- Closes the open back of a robot's upper arm and carries an air tube along it.
- The arm is two parallel plates, 56 mm over their outer faces, with straight edges. Datum: those edges, and the middle of the arm's length.
- Each plate has two M3 threads, 5 mm below its edge and 45 mm either side of the middle.
- The straight edges are free for 75 mm either way.
- Tube: 5 mm outside, silicone. It comes in near one end and goes out near the other, through bought oval grommets made for a 16 × 8 mm slot in a 1.2 mm panel. It is tied to adhesive mounts, 12.5 mm square, under the cover.
- Load: only the tube's pull and the odd knock. The arm lifts this part on every move, so it should be light.
- The cover comes off for service. Visible, white. 1,000 a year.

This is a light channel with four screws, so it is folded from 1.2 mm 5052, which bends well and fits the grommets. Laser cutting makes the slots and holes in the flat, and two folds finish it before powder coating.

The inside is 56.4 mm wide. At 56 mm, the same as the plates, it would have no play, and powder coating on the two flanges takes about 0.15 mm more, so the cover wouldn't slip on. The extra 0.4 mm leaves about 0.25 mm after coating, and the screws then draw the flanges in. The inner bend radius is 1.2 mm, and the plates' edges stop 1.2 mm below the sheet, just where the curve ends. So the flanges lie flat on the plates.

The flanges are 12.4 mm deep. That puts 5 mm of metal below the screw holes' centres. Their lower corners are cut back 6 mm, so no sharp point is left beside the moving arm.

At 128 mm long the cover reaches 19 mm past the screws at each end. The tube slots are 96 mm apart, which leaves a flat length between them for the tie mounts.

The model, in build123d:

```python
"""Upper arm cover.

X runs along the arm from the middle of its length. The outside face is on z = 0 and the flanges are below, so the plates' edges lie at z = -2.4.
EDGE_OUT, COVER_EDGE, COVER_SCREW_LINE and COVER_TOP are heights above a line inside the arm, 49.5 below those edges.
"""

from build123d import *

THIN = 3
SHEET = 1.2
BEND_R = 1.2
CLEAR = {3: 3.4, 4: 4.5, 5: 5.5}
PANEL_PLAY = 0.4  # over both plates together, before powder coating
UPPER_IN = 25
UPPER_OUT = UPPER_IN + THIN
EDGE_OUT = 49.5
COVER_EDGE, COVER_SCREW_LINE, COVER_SCREW_SPAN = 39.5, 44.5, 90
COVER_TOP = EDGE_OUT + BEND_R + SHEET
UPPER_COVER_LENGTH = 128
UPPER_TUBE_SPAN = 96
COVER_CORNER = 6
OVAL_GROMMET = ((16, 8), (13, 5.6), 1.5, 1)  # slot, bore, rim, lip


def edge(outward, points):
    """Places on a side face."""
    return Locations(*[Plane(origin=p, z_dir=outward).location for p in points])


def folded(path):
    """The section of a folded sheet whose outside runs clockwise through the points."""
    with BuildSketch() as sketch:
        with BuildLine():
            FilletPolyline(*path, radius=BEND_R + SHEET)
            offset(amount=SHEET, side=Side.RIGHT)
        make_face()
    return sketch.sketch


length = UPPER_COVER_LENGTH
inside = UPPER_OUT + PANEL_PLAY / 2
tube_span = UPPER_TUBE_SPAN

half, deep = inside + SHEET, COVER_TOP - COVER_EDGE
with BuildPart() as cover:
    extrude(Plane.YZ * folded([(-half, -deep), (-half, 0), (half, 0), (half, -deep)]), length / 2, both=True)
    chamfer(cover.edges().filter_by(Axis.Y).group_by(Axis.Z)[0], COVER_CORNER)
    with edge((0, 1, 0), [(way * COVER_SCREW_SPAN / 2, half, COVER_SCREW_LINE - COVER_TOP) for way in (-1, 1)]):
        Hole(CLEAR[3] / 2)
    with BuildSketch():
        with GridLocations(tube_span, 0, 2, 1):
            SlotOverall(*OVAL_GROMMET[0])
    extrude(amount=-SHEET, mode=Mode.SUBTRACT)

result = cover.part
```
